Glasses and bottles stand on this loose shelf in a sideboard's cupboard. Users lift it and move its supports to change its height.

- The cupboard is 841 mm wide inside. Its back panel is 463 mm behind the case's front edge, and the shut doors lie just in front of that edge.
- The shelf rests on four steel pins, two in each side wall, 37 and 426 mm behind the front edge. Each pin is 5 mm in diameter and stands out 8.5 mm, with a collar 7 mm across and 1.5 thick against the wall.
- Load: 20 kg spread evenly, with at most 3 mm of sag.
- It must not slide forward when things are dragged off it.
- Indoors, 30 to 70% humidity, with wet glasses at times.

Sag picks the material. With 20 kg and its own weight on an 837 mm span, an 18 mm plywood shelf drops about 1.2 mm at 7 GPa. MDF of the same thickness, at 2.5 GPa, would drop about 3.4 mm and creep from there. So it is plywood, cut on a CNC router and lacquered against wet glasses.

At 837 x 456 mm it clears the side walls and the back by 2 mm, and its front sits 5 mm behind the case's edge. Pushed against the collars at one end, it still has over 5 mm of pin under the other.

Four notches in the underside, 6 mm wide and 2.5 deep, drop over the pins and keep the shelf from sliding out. They are half a pin deep and have round ends, as the cutter leaves them. Both front edges are chamfered 1 mm for the hand.

The model, in FreeCAD:

```python
"""Shelf, drawn upside down: its underside lies on z = 0, with the notches open upward. The case's front edge is y = 0."""

import FreeCAD as App
import Part
from FreeCAD import Vector

CASE_W = 885
CASE_D = 475
SIDE_T = 22
PANEL_T = 18
ARRIS = 1
BACK_INSET = 12
INNER_W = CASE_W - 2 * SIDE_T
INNER_D = CASE_D - BACK_INSET
SHELF_INSET = 5
SHELF_PLAY = 2
PIN_D = 5
PIN_ROW = 37
PIN_Y = (PIN_ROW, INNER_D - PIN_ROW)
NOTCH_W, NOTCH_L = 6, 8  # keeps the shelf from sliding out
SHELF_W, SHELF_D = INNER_W - 2 * SHELF_PLAY, INNER_D - SHELF_INSET - SHELF_PLAY

panel = Part.makeBox(SHELF_W, SHELF_D, PANEL_T, Vector(-SHELF_W / 2, SHELF_INSET, -PANEL_T))
front_edges = [
    e for e in panel.Edges
    if abs(e.CenterOfMass.x) < 1e-6 and abs(e.CenterOfMass.y - SHELF_INSET) < 1e-6
]
panel = panel.makeChamfer(ARRIS, front_edges)

notches = []
for x, y in [(s * SHELF_W / 2, y) for s in (-1, 1) for y in PIN_Y]:
    r = NOTCH_W / 2
    x1, x2 = x - NOTCH_L, x + NOTCH_L
    p1, p2 = Vector(x1, y - r, 0), Vector(x2, y - r, 0)
    p3, p4 = Vector(x2, y + r, 0), Vector(x1, y + r, 0)
    outline = Part.Wire([
        Part.LineSegment(p1, p2).toShape(),
        Part.Arc(p2, Vector(x2 + r, y, 0), p3).toShape(),
        Part.LineSegment(p3, p4).toShape(),
        Part.Arc(p4, Vector(x1 - r, y, 0), p1).toShape(),
    ])
    notches.append(Part.Face(outline).extrude(Vector(0, 0, -PIN_D / 2)))

result = panel.cut(notches)
Part.show(result)
```
